- Closes the gear case of a robot vacuum's roller and carries the outer end of its shaft.
- Datum: the shaft's axis, in the plane of the case's rim.
- The rim is a belt round three circles: 18.5 mm radius on the axis, 18.7 mm at 4.15 forward and 19.5 up, 14 mm at 8.3 forward and 39.0 up.
- Screw lugs, 5 mm across: 0.5 forward, 52.5 up; 21.8 forward, 46.8 up; 18.4 back, 9.8 up; 15 forward, 13.5 down.
- The shaft's 4 mm tip stands 3.6 mm past the rim. It runs in a bush 8 mm across and 3 mm long. The output gear's hub, 9 mm across, ends 0.2 mm inside the rim.
- A 2 mm gear pin on the second circle's centre stands 1.1 mm past the rim. Its gear ends 0.5 mm inside.
- The next part, the end of a wheel motor, is 5.1 mm outboard of the rim.
- Bush load up to about 14 N in a jam; 1,100 rpm in use.
- Hair and dust outside, grease inside; 100,000 a year.

This lid is also a bearing plate, because the output gear sits next to it and pushes most of its load into the outer bush. ABS is enough: past its lead-in the bush bears on 8 × 2.4 mm of plastic, and 14 N on that is 0.7 MPa.

The plate is 2 mm thick and follows the case's rim, with clearance holes of 2.5 mm in four lugs. A boss 11.5 mm across rises to 4 mm above the rim to hold the bush. The bush is pressed in from the gear side against a lip, so the gear behind it keeps it there.

The gear pin ends in a blind hole of 2.1 mm. That is loose enough to find the pin at assembly, and 0.8 mm of plastic outside keeps the pin from working out. A spacer 0.3 mm high round the hole leaves 0.2 mm between lid and gear.

All features face along the mould's opening, so it needs no slides.

The model, in CadQuery:

```python
"""Brush gear lid. The shaft's axis is at x = y = 0 and the case's rim at z = 10.1; x points back, y up and z outboard."""

import math
import cadquery as cq

WALL = 2
DRAFT = 0.6
TIGHT = 0.04
SEAM = 0.2
LUG_D = 5
SMALL_CLEAR_D = 2.5
MODULE = 0.7
PINION_TEETH = 12
WHEEL_TEETH = 45
CENTRES = MODULE * (PINION_TEETH + WHEEL_TEETH) / 2
FIRST_LAYER = 1
CLUSTER_H = 8.6
CASE_R, SHALLOW = 18.7, 10.1
PIN_D = 2
PIN_LENGTH, PIN_START = 12, -0.8
SHAFT_D = 5
BUSH_D = 8
BUSH_H = 3
SEAT_H = 4
BUSH_BOSS_D = 11.5
BRUSH_LEAN = 12


def polar(r, angle, about=(0, 0)):
    return about[0] + r * math.cos(math.radians(angle)), about[1] + r * math.sin(math.radians(angle))


def plane_at(z):
    return cq.Workplane("XY", origin=(0, 0, z))


def hull(plane, circles):
    """The outline of a belt round circles (x, y, r), given in their counterclockwise order round it."""
    pairs = list(zip(circles, [*circles[1:], circles[0]]))
    normals = [math.degrees(math.atan2(b[1] - a[1], b[0] - a[0]) - math.acos((a[2] - b[2]) / math.dist(a[:2], b[:2]))) for a, b in pairs]
    outline = plane
    for k, a in enumerate(circles):
        middle = normals[k - 1] + (normals[k] - normals[k - 1]) % 360 / 2
        start = polar(a[2], normals[k - 1], a)
        outline = outline.lineTo(*start) if k else outline.moveTo(*start)
        outline = outline.threePointArc(polar(a[2], middle, a), polar(a[2], normals[k], a))
    return outline.close()


BRUSH_AXES = [polar(k * CENTRES, 90 + BRUSH_LEAN) for k in (2, 1, 0)]
BRUSH_CIRCLES = [(*BRUSH_AXES[0], 14), (*BRUSH_AXES[1], CASE_R), (0, 0, CASE_R - 0.2), (*BRUSH_AXES[1], CASE_R)]
BRUSH_LUGS = [polar(15.6, 60, BRUSH_AXES[0]), polar(15.6, 150, BRUSH_AXES[0]), (18.4, 9.8), (-15, -13.5)]

# Plate with its screw lugs
lid = hull(plane_at(SHALLOW), BRUSH_CIRCLES).extrude(WALL)
lid = lid.union(plane_at(SHALLOW).pushPoints(BRUSH_LUGS).circle(LUG_D / 2).extrude(WALL))
lid = lid.cut(plane_at(SHALLOW).pushPoints(BRUSH_LUGS).circle(SMALL_CLEAR_D / 2).extrude(WALL))

# Spacer and blind hole for the pin
spacer_z = FIRST_LAYER + CLUSTER_H + SEAM
pin_end = PIN_START + PIN_LENGTH + 0.1
lid = lid.union(plane_at(spacer_z).moveTo(*BRUSH_AXES[1]).circle(5.2 / 2).extrude(SHALLOW - spacer_z))
lid = lid.cut(plane_at(spacer_z).moveTo(*BRUSH_AXES[1]).circle((PIN_D + 0.1) / 2).extrude(pin_end - spacer_z))

# The bush goes in at the lower end and stops on a lip; the gear behind it keeps it there.
lid = (
    lid.union(plane_at(SHALLOW).circle(BUSH_BOSS_D / 2).extrude(SEAT_H, taper=DRAFT))
    .cut(plane_at(SHALLOW).circle((SHAFT_D + 1) / 2).extrude(SEAT_H))
    .cut(plane_at(SHALLOW).circle((BUSH_D - TIGHT) / 2).extrude(BUSH_H))
    .cut(plane_at(SHALLOW).circle((BUSH_D + 0.6) / 2).extrude(0.6, taper=30))
)

result = lid
```
